Each side of a control cabinet has an opening, 707 × 550 mm, in its 2 mm wall, and needs a flush door that swings 100°. One design has to serve both sides, 400 a year. The 6 mm pivot pins stand above and below, 13 mm in from the opening's upright edge and 10 mm behind the wall's outer face. Near the other edge, 310 mm from the opening's middle, a safety switch at the top holds a 24 × 13 × 10 mm keeper with 50 N; the keeper has two M3 screws 14 mm apart. A key lock with a 19 mm barrel, 16 mm across its flats, turns a 40 mm cam behind a lug at the lower or upper edge, 254 mm from the opening's middle on the switch's side. The cabinet is indoors and powder coated.

The door needs a flat face and edges that can carry pins and a keeper. A pan in 2 mm DC01 does both: laser cut, then bent with 18 mm flanges on all four sides. The corners stay open, which saves four welds.

It measures 701 × 544 mm, leaving 3 mm all round. The pivot holes, 6.5 mm, lie 10 mm from the edge and 10 behind the face. With the bend's 4 mm outside radius, the edge swings at 12.5 mm from the pin and so stays clear of the opening, 13 mm away.

Turned over, the pan becomes the door for the other side, so both the top and bottom flanges get the two M3 threads. The lock's hole has two flats that stop the barrel turning, and lies 30.4 mm from the edge so that the cam reaches 9.6 mm past it.

The part in OpenSCAD (millimetres):

```openscad
// Door. A pan with its face on z = 0 and open corners. Turned over it is the far door, so both flanges take the keeper.

$fn = 96;
eps = 0.01;

SHEET = 2;
DOOR_OPENING = [707, 550];
DOOR_GAP = 3;
DOOR_DEPTH = 18;
DOOR_PIVOT = 10;
DOOR_PIN = 6;
// from the door's middle
CATCH_X = 310;
KEEPER = [24, 13, 10];
KEEPER_SCREWS = 14;
LOCK_X = 254;
LOCK_D = 19;
LOCK_FLATS = 16;
LOCK_CAM = [40, 16, 2];
LOCK_LAP = 8;

DOOR = [DOOR_OPENING[0] - 2 * DOOR_GAP, DOOR_OPENING[1] - 2 * DOOR_GAP];
PIVOT_X = DOOR_PIVOT - DOOR[0] / 2;
KEEPER_SPOTS = [for (side = [-1, 1]) [CATCH_X + side * KEEPER_SCREWS / 2, KEEPER[1] / 2 - DOOR_DEPTH]];
KEEPER_THREAD = 3;
DOOR_SHIM = 1.6;  // thickness of an M6 washer, ISO 7089

corner = 2 * SHEET;

module rounded_rectangle(size, r) {
    offset(r = r)
        square([size[0] - 2 * r, size[1] - 2 * r], center = true);
}

// A sheet with both edges bent down, extruded along z.
module channel(across, along) {
    linear_extrude(along - 2 * corner, center = true)
        difference() {
            translate([0, -DOOR_DEPTH])
                difference() {
                    rounded_rectangle([across, 2 * DOOR_DEPTH], corner);
                    rounded_rectangle([across - 2 * SHEET, 2 * (DOOR_DEPTH - SHEET)], corner - SHEET);
                }
            translate([-across / 2 - eps, -2 * DOOR_DEPTH - eps])
                square([across + 2 * eps, DOOR_DEPTH + eps]);
        }
}

// A cam lock's barrel with its two flats.
module lock_sketch(play) {
    intersection() {
        circle(LOCK_D / 2 + play);
        square([2 * LOCK_D, LOCK_FLATS + 2 * play], center = true);
    }
}

// A hole through both flanges.
module flange_holes(x, z, d) {
    translate([x, 0, z])
        rotate([90, 0, 0])
            cylinder(d = d, h = DOOR[1] + 2 * eps, center = true);
}

difference() {
    union() {
        rotate([90, 0, 0])
            channel(DOOR[0], DOOR[1]);
        rotate([90, 0, 90])
            channel(DOOR[1], DOOR[0]);
    }

    translate([LOCK_X, LOCK_CAM[0] - LOCK_LAP - DOOR[1] / 2 - DOOR_SHIM, -SHEET - eps])
        rotate([0, 0, -90])
            linear_extrude(SHEET + 2 * eps)
                lock_sketch(0.1);

    flange_holes(PIVOT_X, -DOOR_PIVOT, DOOR_PIN + 0.5);
    for (spot = KEEPER_SPOTS)
        flange_holes(spot[0], spot[1], KEEPER_THREAD);
}
```
